- Anchors a rod that moves a wheelchair's back pad as the back reclines.
- Coordinates from the knee axis: s along the seat, n behind its line, which is downward when seated.
- Fixed to a steel box tube whose edge is at s 346, covering n 5 to 35.
- Carries a 12 mm shoulder screw with an M10 thread, axis at s 492, n 20. The rod lies beside the part.
- Force from the rod: taken as up to 300 N, square to the seat when seated.
- Seat pan ahead, with its rear face at n 5.
- Seated, a fixed roof lies below at n 35, from s 373 to 476. Leave at least 10 mm over it, as the seat sags under its user.
- 100 a year.

The screw sits 146 mm beyond the tube, and a roof lies under most of that reach. So the lug is a long arm that is thin over the roof and only grows to full size behind it.

It is laser-cut from 8 mm S355 and welded to the tube's edge. The front edge runs at n 7, 2 mm off the pan. The rear edge tapers from n 30 at the root to n 22 and then n 18, which leaves 13 to 17 mm over the roof. From s 480 on, just past the roof's end, the eye drops to n 32 and has 12 mm of metal round the screw's centre.

Where the steep part of the taper ends, at s 370, the arm is 15 mm deep: 300 × 122 / 300 mm³ = 122 MPa, a third of yield. The M10 thread is tapped in the plate.

The model, in build123d:

```python
"""Seat shear lug, about its screw's axis: x runs along n and y along s. Seated, it tapers away over the fixed roof, and its eye hangs behind it."""

import math
from build123d import *

SHOULDER_M = 10


def minus(a, b):
    return a[0] - b[0], a[1] - b[1]


LUG_T = 8
SEAT_TUBE = 60
SEAT_TUBES = (130, 316)
SHEAR_SEAT = (20, 492)


def rounded(corners, about=(0, 0), inset=0):
    """A face from corners (x, y) or (x, y, radius), measured from about. An inset shrinks an anticlockwise outline."""
    points, ends = [Vector(*minus(c, about)) for c in corners], []
    for k, p in enumerate(points):
        come, go = (p - points[k - 1]).normalized(), (points[(k + 1) % len(points)] - p).normalized()
        turn = math.atan2(come.cross(go).Z, come.dot(go))
        inward = Vector(0, 0, 1).cross(come + go).normalized()
        p = p + inward * inset / math.cos(turn / 2)
        r = corners[k][2] - inset * math.copysign(1, turn) if len(corners[k]) > 2 else 0
        reach = r * abs(math.tan(turn / 2))
        ends.append((p - come * reach, p + inward * math.copysign(r / math.cos(turn / 2) - r, turn), p + go * reach))
    edges = [Edge.make_three_point_arc(*e) for e in ends if (e[0] - e[2]).length > 1e-6]
    edges += [Edge.make_line(ends[k - 1][2], e[0]) for k, e in enumerate(ends) if (ends[k - 1][2] - e[0]).length > 1e-6]
    face = Face(Wire(edges))
    return face if face.normal_at().Z > 0 else -face


def bore(d, points, plane=Plane.XY):
    """Through holes in the piece that is being built."""
    for p in points:
        add(Solid.make_cylinder(d / 2, 2000, Plane(plane.from_local_coords((*p[:2], -1000)), z_dir=plane.z_dir)), mode=Mode.SUBTRACT)


root, (n, s) = SEAT_TUBES[1] + SEAT_TUBE / 2, SHEAR_SEAT
with BuildPart() as lug:
    extrude(rounded([(7, root), (30, root), (22, root + 24, 20), (18, s - 12, 2), (n + 12, s - 12, 11), (n + 12, s + 12, 11), (7, s + 12, 12)], SHEAR_SEAT), LUG_T)
    bore(SHOULDER_M, [(0, 0)])

result = lug.part
```
